Inside each of our mechanical birds, a small skeleton has to carry the neck, the tail's pivot and the body. It turns with a 3 mm tube that comes up through a fixed post. From the tube's axis, x is toward the tail, y to the bird's right, z up, in mm.

- Post: 5 across, its top at z = 7; the skeleton rests and turns on it. The tube ends at z = 9.
- Neck: an upright 1.5 rod at x = -6.5, from z = 4.2 up into the head, whose underside is at 20.3. It must turn freely without wobble.
- Beak wire: 0.8, upright at x = -8.7, sliding, from z = 10.5 up.
- Crosshead: 17.5 long, 3.6 wide, sliding between z = 9 and 11.3 along the middle. It goes in from the left.
- Tail pin: 1.0, crosswise at x = 12, z = 8.5, held on the right.
- Body shell: glued at y = 3.3, on a 4 mm spot at x = -3, z = 11.

Loads are a few grams. 400 a year.

Everything the skeleton holds lies round a sliding crosshead that enters from the left, so a channel lying on its side, open to the left, suits it. It's laser cut from 0.6 mm brass, which solders easily to tube and tail pin, and folded with two bends.

The lower flange lies at z = 7 on the post's top and has a 3.05 mm hole for the tube. Only 0.6 mm lies between this hole and the bend, which would pull it oval, so it's drilled after folding. The upper flange ends at z = 17, below the head. The neck runs in 1.6 mm holes in both, 10 mm apart over the outside, which keeps it upright. They are drilled in line after folding, so that bending errors don't tilt it. The beak wire has a 1 mm hole in the upper flange only, since it starts above the lower one.

The web's outer face is at y = 3.3, where the shell is glued, and its inner face clears the crosshead by 0.9 mm. A flat arm of the web reaches back to x = 13.5 and holds the tail pin in a 1.05 mm hole.

The model, in CadQuery:

```python
"""Bird frame. A channel on its side: the lower flange sits on the tube, both flanges carry the neck, and the web the tail's pin."""

import cadquery as cq

SEAM = 0.05  # gap for solder or glue, across the hole; also the neck's running play, on each side
POST_IN = 7
ROD_D = 0.8
TUBE_D = 3
NECK_X = -6.5
NECK_D = 1.5
WIRE_AHEAD = 2.2
FRAME_T = 0.6
FRAME_Y = 2.7
FRAME_TOP = 17
FRAME_NEAR = -2.6
FRAME_SIDE = [(-8.3, POST_IN), (3, POST_IN), (3, 11.8), (-4.5, 14), (-4.5, FRAME_TOP), (-10.2, FRAME_TOP), (-10.2, 14),
              (-8.3, 10)]
FRAME_TAIL = [(3, 8.8), (7, 8.8), (10, POST_IN), (13.5, POST_IN), (13.5, 9.9), (3, 11.8)]
TAIL_PIN = (12, 8.5)
TAIL_PIN_D = 1

low, high, outer = POST_IN, FRAME_TOP, FRAME_Y + FRAME_T
side = (
    cq.Workplane("XZ", origin=(0, FRAME_NEAR, 0))
    .polyline(FRAME_SIDE).close()
    .extrude(FRAME_NEAR - outer)
)
tail = cq.Workplane("XZ", origin=(0, outer, 0)).polyline(FRAME_TAIL).close().extrude(FRAME_T)
frame = (
    cq.Workplane("YZ")
    .moveTo(FRAME_NEAR, low)
    .lineTo(outer - 2 * FRAME_T, low)
    .tangentArcPoint((2 * FRAME_T, 2 * FRAME_T))
    .lineTo(outer, high - 2 * FRAME_T)
    .tangentArcPoint((-2 * FRAME_T, 2 * FRAME_T))
    .lineTo(FRAME_NEAR, high)
    .lineTo(FRAME_NEAR, high - FRAME_T)
    .lineTo(FRAME_Y - FRAME_T, high - FRAME_T)
    .tangentArcPoint((FRAME_T, -FRAME_T))
    .lineTo(FRAME_Y, low + 2 * FRAME_T)
    .tangentArcPoint((-FRAME_T, -FRAME_T))
    .lineTo(FRAME_NEAR, low + FRAME_T)
    .close()
    .extrude(20, both=True)
    .intersect(side)
    .union(tail)
    .copyWorkplane(cq.Workplane("XY", origin=(0, 0, low + FRAME_T)))
    .hole(TUBE_D + SEAM, FRAME_T)
    .copyWorkplane(cq.Workplane("XY", origin=(NECK_X, 0, high)))
    .hole(NECK_D + 2 * SEAM)
    .copyWorkplane(cq.Workplane("XY", origin=(NECK_X - WIRE_AHEAD, 0, high)))
    .hole(ROD_D + 0.2, FRAME_T)
    .copyWorkplane(cq.Workplane("ZX", origin=(TAIL_PIN[0], outer, TAIL_PIN[1])))
    .hole(TAIL_PIN_D + SEAM, FRAME_T)
)

result = frame
```
